**Background:** This small block, fixed under a robot's forearm, limits the turn of the wrist. It pushes a slider in the hub to the end of its path, and there the wrist stops.

Heights are from the forearm's underside, radii from the wrist's axis.

- Forearm: solid aluminium from 47.5 to 62 mm radius, where a pocket can be cut. Inside 47.5 mm is an open bore.
- Hub: turns 1 mm below the underside. A thin dam on it, from 45.8 to 47 mm radius, reaches up to 3 mm and must pass freely.
- Slider: its nose, 7 mm across at 41.8 mm radius, reaches up to 5 mm. It gives way 15° to each side.
- Reducer: its output turns at 37.5 mm radius. Its case lies above 10 mm, with screw heads 8 mm to each side of the block's middle line.
- The wrist must stop about 182° each way, against 82 N m.
- Forty a year are needed.

The width follows from the angle. Half the block and half the nose take (6 + 3.5) / 41.8, or 13°, so a block 12 mm wide stops the wrist at 180 + 15 − 13 = 182°. It also passes between the screw heads.

The block sits in a close pocket of the forearm, which takes the side force, and one countersunk M4 screw holds it up. Its tongue reaches into the bore, to 38.5 mm radius, where it meets the nose.

The hub's dam crosses that tongue, so a groove 3.5 mm deep lets it through with 0.5 mm to spare. The block is 9 mm high, 1 mm short of the reducer's case, and keeps 5.5 mm above the groove.

That is the weakest place. The nose pushes with 82 / 0.041 = 2,000 N, which bends it with 2,000 × 6.8 / (5.5 × 12² / 6) = 103 MPa. The push also acts below this section and twists it. For that reason the block is milled from 7075-T6.

The model, in CadQuery:

```python
"""Wrist stop."""

import cadquery as cq

SCREW_D = 4
SCREW_CLEAR = 4.5
RUN_GAP = 1
SLIP = 0.04  # off the block's length and width, as play in its pocket
WRIST_STOP_RS = (38.5, 60.5)
WRIST_STOP_W = 12
WRIST_STOP_T = 9
WRIST_STOP_SCREW_R = 53
DAM_H = 4
DAM_GAP = 0.5
DAM_GROOVE = (44.5, 48)

inner, outer = WRIST_STOP_RS
groove = (
    cq.Workplane("XY", origin=(DAM_GROOVE[0], 0, 0))
    .box(DAM_GROOVE[1] - DAM_GROOVE[0], WRIST_STOP_W, DAM_H - RUN_GAP + DAM_GAP, centered=(False, True, False))
)

result = (
    cq.Workplane("XY", origin=(inner, 0, 0))
    .box(outer - inner - SLIP, WRIST_STOP_W - SLIP, WRIST_STOP_T, centered=(False, True, False))
    .edges("|Z and >X").fillet(4.5)
    .cut(groove)
    .faces("<Z").workplane(origin=(WRIST_STOP_SCREW_R, 0, 0))
    .cskHole(SCREW_CLEAR, 2 * 1.12 * SCREW_D, 90)
)
```
